All negative current in the drone meets in one conductor, which I'd like you to design. Everything connects on a circle of 118 mm radius; angles run anticlockwise as seen from above, with the tail at 90 degrees.

- Four battery lugs, M6: 58.5, 67, 113 and 121.5 degrees.
- Six arm contacts with M6 studs: 45, 135, 195, 225, 315 and 345.
- Three small M5 lugs: 8, 172 and 248.
- Five insulating feet, 20 mm high, M4: 52, 128, 210, 270 and 330.

Keep between radii of 106 and 135 mm, because fuse posts stand inside and leads bend outside. Leave 17 degrees to either side of the tail open for the positive leads. The current is 550 A for ten minutes and 1,250 A in short bursts. Damp gets in, and a dropped tool must not cause a short. 60 a year.

Current sets the section. The batteries connect near both sides of the opening, with three arms beyond them on each side, so each branch carries half: 275 A in steady use. Copper 18 mm wide and 5 mm thick has 90 mm². At the first foot's 4.5 mm hole 67.5 mm² remain, which makes 4.1 A/mm², and about 9 in a burst.

The shape is a flat horseshoe from 109 to 127 mm radius. Its round ends stop 18.6 degrees from the tail, so the positive leads pass freely. A closed ring would lie across their way.

The 5 mm thickness also gives the M5 and M6 screws enough thread, so no nuts are needed underneath, where nobody could reach them. The bar is cut by laser and tapped in a jig. Tin keeps the contacts from corroding, and epoxy powder covers everything except the contact faces. Powder alone would leave the seven lugs and the heads of their screws and the feet's, twelve in all, bare, and a spanner could bridge them to the positive terminals in the opening. So a silicone boot covers each lug and its screw. It is threaded on the lead before the lug is crimped, and pushed over the screw once that is tight. The batteries' lugs are 13 mm wide and sit 17.5 mm apart, so their boots have 1 mm walls and are 15 mm wide. A cap 10 mm wide and 3.5 mm high is glued over each foot's screw, and clears the arm plugs, which begin 4 mm above the bar. The arm contacts need no boots, since their insulated plugs overhang them. Boots and caps go on before any battery is plugged in. They are separate pieces, so the model below shows the bar alone.

The model, in build123d:

```python
"""Return bar. Its upper face lies on z = 0."""

import math
from collections import namedtuple
from build123d import *

ARMS = 6
PITCH = {3: 0.5, 4: 0.7, 5: 0.8, 6: 1, 8: 1.25}  # metric coarse
CLEAR = {3: 3.4, 4: 4.5, 5: 5.5, 6: 6.6, 8: 9}
BUS_T = 5
RETURN_R = 118
RETURN_W = 18
RETURN_FEET = (52, 128, 210, 270, 330)
MINUS_TAPS = [(31.5, 11), (23, 8)]  # 17.5 apart, which leaves room for insulating boots 15 wide
MINUS_CONTACT_ANGLE = 15
FEED_SIDE = (-1, 1, -1)
FEED_FUSE_ANGLE = 14
FEED_LUG_ANGLE = 22
BOW_SIDE = (-1, -1, 1, 1, -1, 1)
Drilled = namedtuple("Drilled", "at along d depth tap tap_depth ream sink", defaults=(0, 0, 0, 0))


def turned(point, degrees):
    """A point of a plane, turned about the origin."""
    c, s = math.cos(math.radians(degrees)), math.sin(math.radians(degrees))
    return (point[0] * c - point[1] * s, point[0] * s + point[1] * c)


def tapped(at, along, size, length):
    """A thread of that length, in a hole drilled two pitches deeper."""
    return Drilled(at, along, round(size - PITCH[size], 1), length + 2 * PITCH[size], size, length)


def drill(holes):
    """Cuts drilled, tapped and reamed holes, with the drill's point, into the part being built."""
    cutters = []
    for hole in holes:
        mouth, length = (hole.tap, hole.tap_depth) if hole.tap else (hole.ream, hole.depth)
        side = [(mouth, 0), (mouth, length), (hole.d, length)] if mouth else [(hole.d, 0)]
        if hole.sink:
            side[:1] = [(hole.sink, 0), (side[0][0], (hole.sink - side[0][0]) / 2)]
        section = half_section(list(dict.fromkeys([(0, 0), *side, (hole.d, hole.depth), (0, hole.depth + 0.3 * hole.d)])))
        cutters.append(Plane(hole.at, z_dir=hole.along) * revolve(section, Axis.Z, mode=Mode.PRIVATE))
    add(cutters, mode=Mode.SUBTRACT)


def half_section(points, axis=Axis.Z):
    """The face that is revolved, from (diameter, station) points; a third value is the radius of an arc that ends there."""
    with BuildSketch(Plane.XZ if axis == Axis.Z else Plane.YX) as section:
        with BuildLine():
            for a, b in zip(points, points[1:] + points[:1]):
                if len(b) == 3:
                    RadiusArc((a[0] / 2, a[1]), (b[0] / 2, b[1]), b[2])
                else:
                    Line((a[0] / 2, a[1]), (b[0] / 2, b[1]))
        make_face()
    return section.sketch


ARM_ANGLES = [360 / ARMS * k for k in range(ARMS)]
GAP_ANGLES = [a + 180 / ARMS for a in ARM_ANGLES]
FEED_ANGLES = GAP_ANGLES[0::2]  # each has a small M5 lug 22 degrees to one side
TAIL = GAP_ANGLES[1]
RETURN_POSTS = [turned((RETURN_R, 0), a) for a in RETURN_FEET]


def pack_taps(radius, taps):
    """The four packs' lugs on one pole, from left to right: the screw, and the direction of the lead."""
    return [(turned((radius, 0), TAIL + side * angle), TAIL + side * lean) for side in (1, -1) for angle, lean in taps[::side]]


PACK_MINUS = pack_taps(RETURN_R, MINUS_TAPS)


def bar_threads(size, points):
    return [tapped((x, y, 0), (0, 0, -1), size, BUS_T + 2) for x, y in points]


FEED_FUSE_ANGLES, FEED_LUG_ANGLES = ([a + side * off for a, side in zip(FEED_ANGLES, FEED_SIDE)] for off in (FEED_FUSE_ANGLE, FEED_LUG_ANGLE))
MINUS_PIN_POINTS = [turned((RETURN_R, 0), a + bow * MINUS_CONTACT_ANGLE) for a, bow in zip(ARM_ANGLES, BOW_SIDE)]
RETURN_HOLES = bar_threads(5, [turned((RETURN_R, 0), a) for a in FEED_LUG_ANGLES]) + bar_threads(6, MINUS_PIN_POINTS + [at for at, _ in PACK_MINUS])


def return_bar_blank():
    """A horseshoe, open where the packs' plus leads come in."""
    gap = MINUS_TAPS[1][0]
    with BuildSketch() as blank:
        with BuildLine(mode=Mode.PRIVATE):
            middle = CenterArc((0, 0), RETURN_R, TAIL + gap, 360 - 2 * gap)
        SlotArc(middle, RETURN_W)
        with Locations(*RETURN_POSTS):
            Circle(CLEAR[4] / 2, mode=Mode.SUBTRACT)
    return blank.sketch


with BuildPart() as bar:
    extrude(return_bar_blank(), amount=BUS_T, dir=(0, 0, -1))
    drill(RETURN_HOLES)

result = bar.part
```
